- Job: one of two bearings on which a folding aircraft leg swings, and the stop it lands on. Origin on the pivot axis, x outward, z up.
- Pivot: a 25 mm steel shaft in a flanged bush, 28 mm outside and 21.5 mm long.
- Frame: an 8 mm upright rail web at x = -50, from z = -28 to 82, with 13.5 mm holes at z = -9 and 59.
- The leg's knuckle, 42 mm thick, turns on the shaft 2 mm from the bracket's side. With the leg spread, its flat top lies at z = 56, from x = 34 to 70. From there it swings down and inward by up to 124°.
- The knuckle is on the left of some brackets and on the right of others.
- Landing load: 7 kN upward at the foot, 535 mm outside the pivot.
- 40,000 a year, outdoors.

The stop sets the design. With contact about 52 mm from the pivot, it must push back with 7 × 535 / 52 = 72 kN. I forge the bracket in 7075-T6: strong, light, and economical at 40,000 a year.

A lug 38 mm wide and 24 mm high overhangs the knuckle. The force acts about 15 mm from the bracket's side, so the lug's root sees some 300 MPa, well under the alloy's yield. That leaves out the corner under the lug, where the root is pulled: if it were sharp, repeated landings could start a crack there. So the cutter leaves a radius of 1.5 mm, which clears the knuckle by 0.4 mm. The peak in that corner is still about twice the 300 MPa, above yield, so its life under repeated landings has to be tested. There is a lug on both sides, which makes the bracket symmetrical, and one forging serves every place.

The body is 28 mm thick, enough for the bush's 20 mm seat. It fills nearly the whole height of the rail's web, from -27 to 81, to spread the overturning load. Two M12 threads, 20 mm deep, face the web's holes.

The die asks for 3° of draft and rounded corners. Sharp edges wouldn't fill and would crack the die, and sharp inner corners would fold the metal. So the edges round the sides and the corners where the lugs leave the body have 3 mm. The lug ends have 5 mm below and toward the pivot, and 3 mm on their other two edges.

Foot and stop faces are then milled flat, and the eye is reamed to 28 mm. The bush goes in from the knuckle's side, which can be either end, so both ends have a 0.5 mm chamfer and one part serves every place.

CAD program (build123d, mm):

```python
"""Leg bracket."""

import math
from collections import namedtuple
from build123d import *

LEAD_IN = 0.5  # chamfer of bores, pins and spigots
PITCH = {3: 0.5, 4: 0.7, 5: 0.8, 6: 1, 8: 1.25, 10: 1.5, 12: 1.75, 16: 2}  # ISO 261 coarse
X = Vector(1, 0, 0)
Y = Vector(0, 1, 0)
Drilled = namedtuple("Drilled", "kind d depth at along")  # kind: plain, blind, sunk, reamed, tapped or tapped through
CAST_STOCK = 1  # on machined faces of castings and forgings
FORGE_DRAFT, FORGE_ROUND = 4, 3
STOP_ROUND, CUTTER_GAP = 1.5, 0.1  # radius that the cutter leaves under the lug, and how far it stays off the forged side
LEG_BUSH = (25, 28, 21.5, 35)
BRACKET_T, BRACKET_REACH, BRACKET_Z, BRACKET_SCREW_Z, LEG_STOP = 28, 50, (-27, 81), (-9, 59), (34, 72, 28, 56)  # stop: from, to, overhang, height


def sin(angle):
    return math.sin(math.radians(angle))


def tan(angle):
    return math.tan(math.radians(angle))


def corners_of(points):
    """Each corner (x, y[, radius]) with the directions toward the corners before and after it."""
    spots = [Vector(p[0], p[1]) for p in points]
    for k, (p, spot) in enumerate(zip(points, spots)):
        yield spot, (spots[k - 1] - spot).normalized(), (spots[(k + 1) % len(spots)] - spot).normalized(), p[2] if len(p) > 2 else 0


def winding(points):
    return math.copysign(1, sum(a[0] * b[1] - a[1] * b[0] for a, b in zip(points, [*points[1:], points[0]])))


def profile(points, plane=Plane.XY):
    """A sketch through corners (x, y[, radius]); it faces along the plane's normal."""
    runs = []
    for spot, back, on, radius in corners_of(points[::int(winding(points))]):
        half = back.get_angle(on) / 2
        runs.append([spot + back * (radius / tan(half)), spot + (back + on).normalized() * (radius / sin(half) - radius), spot + on * (radius / tan(half))] if radius else [spot])
    edges = []
    for run, following in zip(runs, [*runs[1:], runs[0]]):
        if len(run) == 3:
            edges.append(Edge.make_three_point_arc(*map(plane.from_local_coords, run)))
        if (following[0] - run[-1]).length > 1e-6:
            edges.append(Edge.make_line(plane.from_local_coords(run[-1]), plane.from_local_coords(following[0])))
    return Face(Wire(edges))


def oblong(x0, x1, y0, y1, radius=0):
    return [(x0, y0, radius), (x1, y0, radius), (x1, y1, radius), (x0, y1, radius)]


def lathe(points):
    """Half section for a revolve about z, from corners (diameter, z[, radius])."""
    return profile([(p[0] / 2, *p[1:]) for p in points], Plane.XZ)



def holes(kind, d, depth, places, along):
    return [Drilled(kind, d, depth, Vector(at), along) for at in places]


def drilling(drilled):
    """The room of each hole; reamed ones have a lead-in, blind threads are drilled three pitches deeper and end in the drill's point."""
    rooms = []
    for hole in drilled:
        mouth = [(hole.d + 2 * LEAD_IN, 0), (hole.d, LEAD_IN)] if hole.kind == "reamed" else [(hole.d, 0)]
        steps = [(0, 0), *mouth, (hole.d, hole.depth)]
        if hole.kind == "tapped":
            core = hole.d - PITCH[hole.d]
            steps += [(core, hole.depth), (core, hole.depth + 3 * PITCH[hole.d])]
        point = 0.3 * steps[-1][0] if hole.kind in ("tapped", "blind") else 0
        rooms.append(Plane(hole.at, z_dir=hole.along) * Solid.revolve(lathe([*steps, (0, steps[-1][1] + point)]), 360, Axis.Z))
    return rooms


def above_and_below(span):
    return [span, (-span[1], -span[0])]


def leg_bracket_forging():
    """A bearing block whose overhanging lug is the leg's landing stop."""
    (near, far, overhang, stop), (low, high), draft, side = LEG_STOP, BRACKET_Z, FORGE_DRAFT - 1, BRACKET_T / 2
    back = -BRACKET_REACH - 2 * CAST_STOCK
    with BuildPart() as bracket:
        # One half: a lug on a plate, both oversize and rounded, are trimmed to the bracket's outline
        extrude(profile(oblong(-200, 200, -200, 200, 50), Plane.XZ), side, both=True)
        extrude(profile(oblong(near - 1, 150, stop - 2.5, 150, 8), Plane.XZ.offset(side)), overhang, taper=draft)
        fillet(bracket.edges().group_by(Axis.Y)[0], FORGE_ROUND + 2)
        fillet(bracket.edges().filter_by_position(Axis.Y, -side - 0.01, 0.01 - side), FORGE_ROUND)
        extrude(profile([(back, low, 5), (22, low, 25), (far, stop - 10, 5), (far, high, 7), (back, high, 5)], Plane.XZ), side + overhang + 3, taper=draft, mode=Mode.INTERSECT)
        walls = [f for f in bracket.faces() if f.bounding_box().max.Y > -1]  # the outline's faces and the parting face
        fillet([e for f in walls for e in f.edges() if sum(e in g.edges() for g in walls) == 1], FORGE_ROUND)
        mirror(about=Plane.XZ)
    return bracket.part


BRACKET_BORE = [h for way in (1, -1) for h in holes("reamed", LEG_BUSH[1], BRACKET_T / 2, [(0, way * BRACKET_T / 2, 0)], Y * -way)]  # a lead-in at both ends
BRACKET_THREADS = holes("tapped", 12, 20, [(-BRACKET_REACH, 0, z) for z in BRACKET_SCREW_Z], X)

with BuildPart() as bracket:
    add(leg_bracket_forging())
    split(bisect_by=Plane.YZ.offset(-BRACKET_REACH))
    for span in above_and_below((BRACKET_T / 2 + CUTTER_GAP, 2 * BRACKET_T)):
        extrude(profile(oblong(*span, 0, LEG_STOP[3], STOP_ROUND), Plane.YZ), LEG_STOP[1], mode=Mode.SUBTRACT)
    add(drilling(BRACKET_BORE + BRACKET_THREADS), mode=Mode.SUBTRACT)

result = bracket.part
```
